This is the central layer of an 8 mm thick servo; it carries motor, gears and output shaft. Origin: mid-length, mid-thickness, underside of the bottom cover, below which the motor hangs 6.6.

- Joint faces at z 3.5 and 7.9; outline 22 × 8, corners R1.
- Motor Ø6 at x -6.3, front face z 6.9, nose Ø2.5 × 0.4, pinion Ø2.33; sheds 1 W.
- Fixed pins Ø0.8 at x -2.4 and Ø1 at x 1.5, feet at z 5.2.
- Hubs Ø1.5 on both pins, from z 7.42; wheel R3.03 on the first, from z 7.5; wheels R3.11 on the second, from z 8.05.
- Bearing 6 × 2.3 at x 6, top z 7.9, 53 N.
- Sensor Ø6 below it, centred by the output shaft's key, top z 5.2; its base, 6 wide, reaches x 1.7 at z 3.2 to 3.8; board's top z 2.5.
- Neighbours' cavities: R3.55 ends, centred at x -5.6 and 6 above, -6.3 and 6 below.
- Output lug, R3.4, 40° wide, underside z 8.55, points to +x at centre; stop it at ±70°. Output gear above from z 10.45.
- Four Ø1 screws pass at (±10, ±3).

Every gear centre depends on this layer, so I mill it from 6061-T6, which also carries off the motor's heat. Pin holes and the 2.52 mm nose hole are held in a 0.02 mm position zone, measured from the bearing seat.

The deck is sunk to z 7.4 to clear the lowest wheel. The pins are 0.006 mm tight in holes 2.2 mm deep; the bearing is 0.01 mm tight. Motor and sensor each sit in a 6.1 mm bore, which leaves a gap for adhesive.

Two posts rise to z 10.2 and end at the output's axis: 90° less half the lug's 40° gives the 70° stop. Their inner radius of 3.1 lets the bearing pass. With a third post behind the motor they also guide the layer above on, at R3.52 in its R3.55 cavity; the two pins, with 0.01 mm of play in its holes, then locate it. A low ring at z 8.4 leaves the lug 0.15 mm. Below, a rim of the same radius enters the lower cavity and stops 0.1 mm above the board.

The part in CadQuery (millimetres):

```python
"""Middle case."""

import math
import cadquery as cq

LENGTH = 22
WIDTH = 8
CORNER_R = 1
LOWER_JOINT = 3.5
UPPER_JOINT = 7.9
SCREW_X = LENGTH / 2 - CORNER_R
SCREW_Y = WIDTH / 2 - CORNER_R
OUTPUT_X = 6
LEAD_IN = 0.3  # length of the lead-in on rooms, pilots and pin holes
LEAD_ANGLE = 30
LEAD_WIDTH = LEAD_IN * math.tan(math.radians(LEAD_ANGLE))
MESHES = [(0.15, 13, 39), (0.15, 12, 40), (0.15, 13, 39), (0.15, 12, 40), (0.2, 12, 33)]  # module, pinion, wheel, from the motor on
CENTRES = [module * (pinion + wheel) / 2 for module, pinion, wheel in MESHES]
PIN_B_X = OUTPUT_X - CENTRES[4]
PIN_A_X = PIN_B_X - CENTRES[3]
MOTOR_X = PIN_A_X - CENTRES[0]
DECK_Z = 7.4  # sunk into the middle case, which leaves more height for the last two meshes
PIN_A = (0.8, 7)  # diameter, length
PIN_B = (1, 9)  # carries the last mesh
PINS = [(PIN_A_X, *PIN_A), (PIN_B_X, *PIN_B)]
PIN_Z = 5.2
PIN_GRIP = 0.006  # pressed into the middle case
ROOM_R = 3.55  # half the width of gear room and board room
GEAR_ROOM_X = -5.6  # centre of its end over the motor
PILOT_R = ROOM_R - 0.03  # the middle case enters both its neighbours
PILOT_TOP = 10.2
PILOT_END_X = -7.8  # flat of the pilot behind the motor
RING_Z = 8.4  # top of the low pilot round the output, over which the lug swings
POST_X = 2.8  # the two end stops run from here to the output's axis
POST_R = 3.1  # their inner faces let the lower bearing pass
WHEEL_ROOM_R = 3.25  # round the wheels, in the deck and between the posts
HUB_ROOM_R = 1  # round the hub of gear 2
WELL_R = 3.05  # motor bore and sensor pocket: 0.1 of play for the adhesive, as nose and key centre the two
WELL_Z = 4.4  # roof of the room above the board
LOWER_BEARING = (2, 6, 2.3)  # 692: static rating 99 N, 53 N on it at stall
SHOULDER_HOLE = 5  # under the lower bearing
SEAT_GRIP = 0.01  # N7: the outer ring is pressed in before the shaft meets the bearing
LOWER_SEAT_D = LOWER_BEARING[1] - SEAT_GRIP
MOTOR_Z = 6.9  # front face
NOSE_HOLE = 2.52  # centres the motor, and passes its pinion
SENSOR_HEIGHT = 2
SENSOR_Z = 3.2
SCREW_CLEARANCE = 1.1
BOARD_Z = 1.7
BOARD_THICK = 0.8
BOARD_PLAY = 0.1  # under the rim of the middle case
RIM_Z = BOARD_Z + BOARD_THICK + BOARD_PLAY
SCREWS = [(sx * SCREW_X, sy * SCREW_Y) for sx in (-1, 1) for sy in (-1, 1)]


def level(z, x=0):
    return cq.Workplane("XY", origin=(x, 0, z))


def stadium(x0, x1, radius, z):
    """A round-ended outline between two centres on the x axis."""
    return level(z, (x0 + x1) / 2).slot2D(x1 - x0 + 2 * radius, 2 * radius)


case = (
    level(LOWER_JOINT)
    .rect(LENGTH, WIDTH)
    .extrude(UPPER_JOINT - LOWER_JOINT)
    .edges("|Z")
    .fillet(CORNER_R)
)

# Pilots for the top case: one behind the motor, the two stop posts, and a low ring round the output
pilot_height = PILOT_TOP - UPPER_JOINT
case = (
    case
    .union(stadium(GEAR_ROOM_X, OUTPUT_X, PILOT_R, UPPER_JOINT).extrude(pilot_height - LEAD_IN))
    .union(stadium(GEAR_ROOM_X, OUTPUT_X, PILOT_R, PILOT_TOP - LEAD_IN).extrude(LEAD_IN, taper=LEAD_ANGLE))
    .cut(level(UPPER_JOINT, (PILOT_END_X + POST_X) / 2).rect(POST_X - PILOT_END_X, WIDTH).extrude(pilot_height))
    .cut(level(UPPER_JOINT, PIN_B_X).circle(WHEEL_ROOM_R).extrude(pilot_height))
    .cut(level(RING_Z, OUTPUT_X).circle(POST_R).extrude(PILOT_TOP - RING_Z))
    .cut(level(RING_Z, OUTPUT_X + WIDTH / 2).rect(WIDTH, WIDTH).extrude(PILOT_TOP - RING_Z))
)

# Deck under wheel 1 and the hub of gear 2
case = (
    case
    .cut(level(DECK_Z, PIN_A_X).circle(WHEEL_ROOM_R).extrude(UPPER_JOINT - DECK_Z))
    .cut(stadium(PIN_A_X, PIN_B_X, HUB_ROOM_R, DECK_Z).extrude(UPPER_JOINT - DECK_Z))
)

# Rim that enters the bottom cover and holds the board down
case = case.union(stadium(MOTOR_X, OUTPUT_X, PILOT_R, RIM_Z).extrude(LOWER_JOINT - RIM_Z))

# Motor bore and sensor pocket, joined by the room above the board
case = (
    case
    .cut(level(RIM_Z, MOTOR_X).circle(WELL_R).extrude(MOTOR_Z - RIM_Z))
    .cut(level(RIM_Z, OUTPUT_X).circle(WELL_R).extrude(SENSOR_Z + SENSOR_HEIGHT - RIM_Z))
    .cut(level(RIM_Z, (MOTOR_X + OUTPUT_X) / 2).rect(OUTPUT_X - MOTOR_X, 2 * WELL_R).extrude(WELL_Z - RIM_Z))
    .cut(stadium(MOTOR_X, OUTPUT_X, WELL_R + LEAD_WIDTH, RIM_Z).extrude(LEAD_IN, taper=LEAD_ANGLE))
    .cut(level(WELL_Z, MOTOR_X).circle(NOSE_HOLE / 2).extrude(UPPER_JOINT - WELL_Z))
)

# Lower bearing seat with its lead-in in the ring, pin holes and screw holes
seat_lead_in = cq.Solid.makeCone(
    LOWER_SEAT_D / 2, POST_R, RING_Z - UPPER_JOINT, pnt=cq.Vector(OUTPUT_X, 0, UPPER_JOINT)
)
case = (
    case
    .cut(cq.Workplane(obj=seat_lead_in))
    .cut(level(UPPER_JOINT, OUTPUT_X).circle(LOWER_SEAT_D / 2).extrude(-LOWER_BEARING[2]))
    .cut(level(UPPER_JOINT, OUTPUT_X).circle(SHOULDER_HOLE / 2).extrude(WELL_Z - UPPER_JOINT))
)
for x, d, _ in PINS:
    case = (
        case.copyWorkplane(level(DECK_Z))
        .pushPoints([(x, 0)])
        .cskHole(d - PIN_GRIP, d - PIN_GRIP + 2 * LEAD_WIDTH, 2 * LEAD_ANGLE, depth=DECK_Z - PIN_Z)
    )
case = (
    case.copyWorkplane(level(UPPER_JOINT))
    .pushPoints(SCREWS)
    .hole(SCREW_CLEARANCE, UPPER_JOINT - LOWER_JOINT)
)

result = case
```
